- One flat member of a hinge link; six alike lie side by side and act as one. They join the door's cup to the arm, and their edge is the cam for a closing spring.
- Together they pass through a notch 8.4 mm wide.
- Datum: origin on the cup pin, 2.5 mm across; x toward the arm pivot at (17.2, 0). There a pressed bush, 4.05 mm across, joins the six.
- At full opening a strip of door lies under the link, its upper corners at (4.5, 3.6) and (9.4, 4.6).
- Spring bar: 1.4 mm wire pressing toward the arm pivot with 74 N, its centre 7.2 mm away. Seen from the link it stands at 88° with the door open and near 32° when shut. It must turn the link shut over about the last third of that swing, and not before.
- Worst load on the six: 640 N of push between the pivots.
- 18 million a year.

Flat plates can be blanked with their cam finished in the die. At 1.2 mm thick, six make 7.2 mm and leave 0.6 mm each side in the notch.

The plate arches over the door strip, clearing its outer corner by about 0.2 mm. The arch is about 3 mm high there and centred 6.4 mm off the line of push. Bending is 640 × 6.4 / (7.2 × 3² / 6) = 380 MPa, plus 30 MPa direct. Soft DC01 would yield, so the plates are case hardened; they are also nickel plated.

The cam starts as an arc of 6.5 mm radius about the arm pivot, where the bar has no lever. At 53° it turns over a 1.2 mm nose into a flank that drops to the 3.5 mm hub, and there the bar pushes the link shut.

Holes are 2.6 mm for the pin and 4 mm for the press fit. Two half-sheared pegs, 1.6 mm across and 0.6 mm high, key each plate to the next.

The model, in OpenSCAD:

```openscad
// Inner link.

$fn = 96;

INNER_L = 17.2;
PIN_HOLE = 2.6;
INNER_T = 1.2;
EYE_R = 2.7;
HUB_R = 3.5;
// over the door's edge
ARCH_BACK = [[1.6, 5.3], [4.9, 7.9], [11.5, 7.9]];
ARCH_BELLY = [[3.8, 3.9], [10.3, 5]];
BACK_FILLET = 3;
BELLY_FILLET = 0.6;  // also at the heel of the cam
// the cam: a dwell about the arm pivot, a nose and a flank
CAM_R = 6.5;
NOSE_R = 1.2;
NOSE_ANGLE = 53;
NOSE_TURN = 85;
PEGS = [[5.8, 6.1], [13.8, 4.6]];
PEG_D = 1.6;
PEG_H = 0.6;
BUSH_D = 4;
eps = 0.01;

function polar(start, length, angle) = start + length * [cos(angle), sin(angle)];

function arc(centre, r, from, to) =
    let (n = ceil($fn * abs(to - from) / 360))
    [for (i = [0 : n]) polar(centre, r, from + (to - from) * i / n)];

// the arc that rounds a corner between two straight edges
function fillet(before, corner, after, r) =
    let (
        u = (before - corner) / norm(before - corner),
        v = (after - corner) / norm(after - corner),
        half = acos(u * v) / 2,
        inward = (u + v) / norm(u + v),
        middle = atan2(-inward[1], -inward[0]),
        sweep = -sign(cross(u, v)) * (90 - half)
    )
    arc(corner + inward * r / sin(half), r, middle - sweep, middle + sweep);

module inner_link_plate() {
    hub = [INNER_L, 0];
    eye = [0, 0];
    nose = polar(hub, CAM_R - NOSE_R, NOSE_ANGLE);
    flank_angle = NOSE_ANGLE - NOSE_TURN;  // square to the flank
    flank_offset = (CAM_R - NOSE_R) * cos(NOSE_TURN) + NOSE_R;
    heel_angle = flank_angle + acos((flank_offset + BELLY_FILLET) / (HUB_R + BELLY_FILLET));
    heel = polar(hub, HUB_R + BELLY_FILLET, heel_angle);  // centre of the fillet where the flank meets the hub

    linear_extrude(INNER_T)
        polygon(concat(
            arc(eye, EYE_R, 135, 345),
            fillet(polar(eye, EYE_R, 345), ARCH_BELLY[0], ARCH_BELLY[1], BELLY_FILLET),
            fillet(ARCH_BELLY[0], ARCH_BELLY[1], polar(hub, HUB_R, 210), BELLY_FILLET),
            arc(hub, HUB_R, 210, 360 + heel_angle),
            arc(heel, BELLY_FILLET, heel_angle + 180, flank_angle + 180),
            arc(nose, NOSE_R, flank_angle, NOSE_ANGLE),
            arc(hub, CAM_R, NOSE_ANGLE, 90),
            fillet(polar(hub, CAM_R, 90), ARCH_BACK[2], ARCH_BACK[1], BACK_FILLET),
            fillet(ARCH_BACK[2], ARCH_BACK[1], ARCH_BACK[0], BACK_FILLET),
            fillet(ARCH_BACK[1], ARCH_BACK[0], polar(eye, EYE_R, 135), BACK_FILLET)
        ));
}

module pegs(h) {
    for (p = PEGS)
        translate(p)
            cylinder(d = PEG_D, h = h);
}

module plate() {
    difference() {
        union() {
            inner_link_plate();
            pegs(INNER_T + PEG_H);
        }
        translate([0, 0, -eps])
            cylinder(d = PIN_HOLE, h = INNER_T + 2 * eps);
        translate([INNER_L, 0, -eps])
            cylinder(d = BUSH_D, h = INNER_T + 2 * eps);
        translate([0, 0, -eps])
            pegs(PEG_H + eps);
    }
}

plate();
```
